Last gear of a toy robot's drive, and half of its overload clutch. When a child holds the legs, the gear must slip on its shaft instead of stalling the motor: above 0.05 N·m, below 0.1 N·m, again and again.

It is driven by a 10-tooth pinion, module 0.5, 20° pressure angle, profile shifted out by 0.4, 3.8 long, with its axis 10.6 away. This stage needs 3.2:1. The shaft is 3 mm steel. On one side a greased nylon collar of 10.8 diameter is pressed on the shaft; its face will be cut to match yours. On the other a coil spring, 4.5 outside, pushes the gear against the collar with 11.6 N, rising 4.3 N for each millimetre the gear backs away.

Slipping under load calls for a plastic that slides well on greased nylon and on steel, so the gear is acetal. It is injection moulded with a hot tip on one face, which keeps the teeth free of a gate mark.

The ratio asks for 32 teeth. They are shifted in by 0.4 to suit the pinion and are 2.5 mm wide, well inside its 3.8 mm. At 0.09 N·m a tooth carries 0.09 / 0.008 = 11 N.

Six dogs on one face do the slipping. They are 0.6 mm high, so the spring reaches 14.2 N as they ride over. Their flanks lean 50° from the axis, and at half their height they lie between radii of 2.8 and 4.8 mm. That gives 14.2 N × 3.8 mm × tan(40° + 6° to 11°), about 0.055 to 0.07 N·m, plus the gear's own drag.

The other face is flat for the spring, and a 3.1 mm bore lets the gear turn and slide.

The model, in build123d:

```python
"""Output gear."""

import math
from build123d import *

PLAY = 0.2
MODULE = 0.5
SHIFT = 0.4
BACKLASH = 0.04
STAGES = ((8, 28), (10, 30), (10, 30), (10, 32))  # pinion and wheel, from the motor down: 100.8 to 1
OUTPUT_FACE, DOGS, DOG_H, DOG_R, DOG_FLANK = 2.5, 6, 0.6, (2.8, 4.8), 50
THICK_PIN = 3


def outline(corners, grow=0.0, z=0.0):
    """A closed wire through corners, rounded where they have a radius, and moved out all round by grow."""
    if sum(a[0] * b[1] - b[0] * a[1] for a, b in zip(corners, [*corners[1:], corners[0]])) < 0:
        corners = corners[::-1]
    spots, bends = [Vector(c[0], c[1], z) for c in corners], []
    for k, c in enumerate(corners):
        into, away = (spots[k] - spots[k - 1]).normalized(), (spots[(k + 1) % len(spots)] - spots[k]).normalized()
        turn = math.atan2(into.cross(away).Z, into.dot(away))
        out = (into + away).normalized().cross(Vector(0, 0, 1))
        tip, sense = spots[k] + out * (grow / math.cos(turn / 2)), math.copysign(1, turn)
        if len(c) > 2 and c[2]:
            room = 0.46 * min((spots[k] - spots[j % len(spots)]).length for j in (k - 1, k + 1)) / abs(math.tan(turn / 2))
            r = max(min(c[2], room) + sense * grow, 0.15)
            leg = r * abs(math.tan(turn / 2))
            bends.append((tip - into * leg, tip - out * (sense * r * (1 / math.cos(turn / 2) - 1)), tip + away * leg))
        else:
            bends.append((tip,))
    edges = []
    for bend, following in zip(bends, [*bends[1:], bends[0]]):
        edges += [Edge.make_three_point_arc(*bend)] if len(bend) > 1 else []
        edges.append(Edge.make_line(bend[-1], following[0]))
    return Wire(edges)


def slab(corners, z0, z1, draft=1.0, grow=0.0):
    """An outline at z0, extruded to z1. It narrows on the way by draft, or widens if that is negative."""
    shrink = abs(z1 - z0) * math.tan(math.radians(draft))
    if not draft:
        return Solid.extrude(Face(outline(corners, grow, z0)), (0, 0, z1 - z0))
    return Solid.make_loft([outline(corners, grow, z0), outline(corners, grow - shrink, z1)], ruled=True)


def polar(at, length, angle):
    """The point at length from at, angle degrees from +X."""
    return (at[0] + length * math.cos(math.radians(angle)), at[1] + length * math.sin(math.radians(angle)))


def teeth(count):
    """The face of a spur gear with 20 degree involute teeth; pinions are shifted out and wheels in."""
    pinion, pressure = count < 17, math.radians(20)
    shift, pitch = SHIFT if pinion else -SHIFT, MODULE * count / 2
    base, root, tip = pitch * math.cos(pressure), pitch + MODULE * (shift - 1.2), pitch + MODULE * (shift + (0.85 if pinion else 1.15))
    involute = lambda r: math.tan(a := math.acos(min(base / r, 1))) - a
    thick = MODULE * (math.pi / 2 + 2 * shift * math.tan(pressure)) - BACKLASH
    flank = lambda r, k, way: polar((0, 0), r, 360 * k / count + way * math.degrees(thick / (2 * pitch) + involute(pitch) - involute(r)))
    low, edges = max(base, root + 0.1), []
    for k in range(count):
        up, down = ([flank(r, k, way) for r in (low, (low + tip) / 2, tip)] for way in (-1, 1))
        foot = lambda p: (p[0] * root / low, p[1] * root / low)
        edges += [Edge.make_line(foot(up[0]), up[0]), Edge.make_three_point_arc(*up), Edge.make_line(up[2], down[2]), Edge.make_three_point_arc(*down[::-1]),
                  Edge.make_line(down[0], foot(down[0])), Edge.make_line(foot(down[0]), foot(flank(low, k + 1, -1)))]
    return Face(Wire(edges))


def dogs(z0, z1, turn):
    """Face teeth of the slip clutch."""
    corners = lambda a: [polar((0, 0), r, a + way * 90 / DOGS) for r, way in ((DOG_R[0], -1), (DOG_R[1], -1), (DOG_R[1], 1), (DOG_R[0], 1))]
    return [slab(corners(turn + 360 * k / DOGS), z0, z1, DOG_FLANK, DOG_H * math.tan(math.radians(DOG_FLANK)) / 2 - 0.01) for k in range(DOGS)]


with BuildPart() as part:
    extrude(teeth(STAGES[3][1]), OUTPUT_FACE, (0, 0, 1))
    add(dogs(0, -DOG_H, 0))
    Hole((THICK_PIN + PLAY / 2) / 2)

result = part.part
```
